Hands-free microphones in a car's roof pick up key clicks and rattles through the structure. Each needs a holder that damps these and lets sound in from the cabin side only.

- Microphone: a round can, 9.7 mm in diameter and 4.5 mm high. Its sound inlet faces the cabin, and its two solder pads must stay free on the other side.
- Pocket in the plastic carrier: round, 12.8 mm at the mouth, narrowing 0.6° a side, 4.5 mm deep, with a flat floor.
- A sound duct, 4.9 mm wide, opens in the middle of that floor.
- The microphone must not touch the carrier, and sound must not leak round it.
- Pushed in by hand, without glue; it stays put in a roof that reaches 85 °C.
- Two per car: 300,000 a year.

Soft rubber can grip, seal and damp at once. EPDM keeps its spring in roof heat, and a plain cup is easily pressed in a mould with many cavities.

The cup is 13 mm wide, 0.2 mm more than the pocket's mouth, so it holds by its own squeeze. Its bore is 9.2 mm, and the 9.7 mm microphone stretches it by 0.5 mm. Both fits close the path round the sides. The wall between is 1.9 mm before it is squeezed.

A 1 mm floor keeps the can off the carrier. Its 5 mm port matches the 4.9 mm duct, so the rubber does not cover the opening.

The cup is 5.5 mm high: the floor plus the full height of the microphone. It stands 1 mm out of the pocket, and its open end leaves the solder pads free.

CAD program (OpenSCAD, mm):

```openscad
// Microphone boot.

$fn = 96;

MIC_D = 9.7;
MIC_H = 4.5;
BOOT_D = 13;
PORT_D = 5;

eps = 0.01;

difference() {
    cylinder(d = BOOT_D, h = MIC_H + 1);
    translate([0, 0, 1])
        cylinder(d = MIC_D - 0.5, h = MIC_H + eps);
    translate([0, 0, -eps])
        cylinder(d = PORT_D, h = 1 + 2 * eps);
}
```
